The moving carriage of a wall printer is a box 140 mm deep, 223 mm long and 130 mm high, built on an 8 mm plate at its back, and this part closes its roof and its room-side end. Measured from the front and from the room-side end, five ink tanks weighing 0.65 kg together stand on the roof with their spouts 105 mm back at 21, 56, 91, 126 and 161 mm, a sensor lead passes at 60 and 105 mm, and the back plate rises through the roof from 2 to 180 mm along. The plate's edges have M3 threads 4 mm from the back: two in the room-side edge, 20 and 110 mm below the top of the box, and one in the top edge under the roof, at 205 mm. The 2 mm front panel is screwed to this part with M3 at 125 and 205 mm, 13 mm below the top, and pulls straight out with circuit boards that reach 111 mm along; 200 a year, lifted at 600 mm/s.

Everything here is lifted on each pass, so the hood is 2 mm 5052 aluminium, which is light and bends without cracking. Roof and end are one laser-cut blank with a square bend between them, and no weld.

The roof is notched at the back where the plate rises through it. Five 10 mm holes let the tanks' spouts and tubes through with room to spare, and a sixth takes a grommet for the sensor lead.

The front panel needs something to screw to, so the roof has a 20 mm lip bent down behind it, with two clinched M3 nuts. The lip starts only 115 mm along. If it ran the full length, the boards, which reach 111 mm, would catch on it when the front is pulled out. A relief cut beside the lip lets it bend cleanly.

M3 screws through the end and the roof go into threads in the back plate's edges.

The model, in OpenSCAD:

```openscad
// Carriage hood.

$fn = 96;
eps = 0.01;

clear_3 = 3.4;
clinch_3 = 4.2;  // hole
wide = 60;
mast_x = 230;
mast_face = mast_x - wide / 2;
guide_h = 28;
carriage_x = 32;
hood_l = 223;
hood_h = 130;
skin = 2;
hood_w = mast_face - guide_h - carriage_x;
plate_t = 8;
plate_x = hood_w - plate_t;
plate_mid = hood_w - plate_t / 2;
roof = hood_h / 2;
inside = hood_h / 2 - skin;
holder_l = 182;
tanks = [for (k = [0:4]) [105, 21 + 35 * k, roof]];
brow_y = 115;  // the roof's front lip begins past the front panel's circuit boards
brow_screws = [for (y = [brow_y + 10, 205]) [0, y, roof - 13]];
end_screws = [for (z = [-45, 45]) [plate_mid, skin, z]];
roof_screws = [[plate_mid, 205, inside]];
sensor_lead_at = [60, 105, roof];
lead_hole = 10;

knee = 2 * skin;
notch = plate_x - 0.5;

// Directions for holes, which run along z before they are turned.
to_back = [0, 90, 0];
to_end = [90, 0, 0];
up = [0, 0, 0];
down = [180, 0, 0];

module block(xs, ys, zs) {
    translate([xs[0], ys[0], zs[0]])
        cube([xs[1] - xs[0], ys[1] - ys[0], zs[1] - zs[0]]);
}

module holes(points, way, d, depth) {
    for (p = points)
        translate(p) rotate(way) translate([0, 0, -eps])
            cylinder(d = d, h = depth + 2 * eps);
}

function arc(r, t, angles) =
    [for (a = angles) [-2 * t + r * cos(a), 2 * t + r * sin(a)]];

// A square bend of inner radius t. Its outer corner line is the z axis;
// the sheet arrives along x and leaves along y.
// The ear lengthens the leg past the bend, to close a corner.
module flange(width, height, t, ear = 0) {
    step = 360 / $fn;
    linear_extrude(width)
        polygon(concat(
            [[-2 * t - eps, 0]],
            arc(2 * t, t, [-90:step:0]),
            [[0, height], [-t, height]],
            arc(t, t, [0:-step:-90]),
            [[-2 * t - eps, t]]
        ));
    if (ear > 0)
        translate([-t, 2 * t, 0])
            cube([t, height - 2 * t, width + ear]);
}

module roof_sheet() {
    cut_z = [inside - eps, roof + eps];
    difference() {
        block([skin, hood_w], [knee, hood_l], [inside, roof]);
        // the plate rises through the roof
        block([notch, hood_w + eps], [0, holder_l], cut_z);
        block([0, skin + knee], [brow_y - knee, hood_l + eps], cut_z);
        // bend relief
        block([0, 2 * knee], [brow_y - knee, brow_y], cut_z);
    }
}

// Roof and room-side end of the housing. x runs back from the front,
// y from the room-side end, and z up from half the height.
module carriage_hood() {
    difference() {
        union() {
            roof_sheet();
            translate([skin, hood_l, roof]) rotate([90, 180, 0])
                flange(hood_l - brow_y, 20, skin);
            translate([skin, 0, roof]) rotate([90, 180, 90])
                flange(notch - skin, hood_h, skin, hood_w - notch);
        }
        holes(brow_screws, to_back, clinch_3, knee);
        holes(end_screws, to_end, clear_3, skin);
        holes(roof_screws, up, clear_3, skin);
        holes(concat(tanks, [sensor_lead_at]), down, lead_hole, skin);
    }
}

carriage_hood();
```
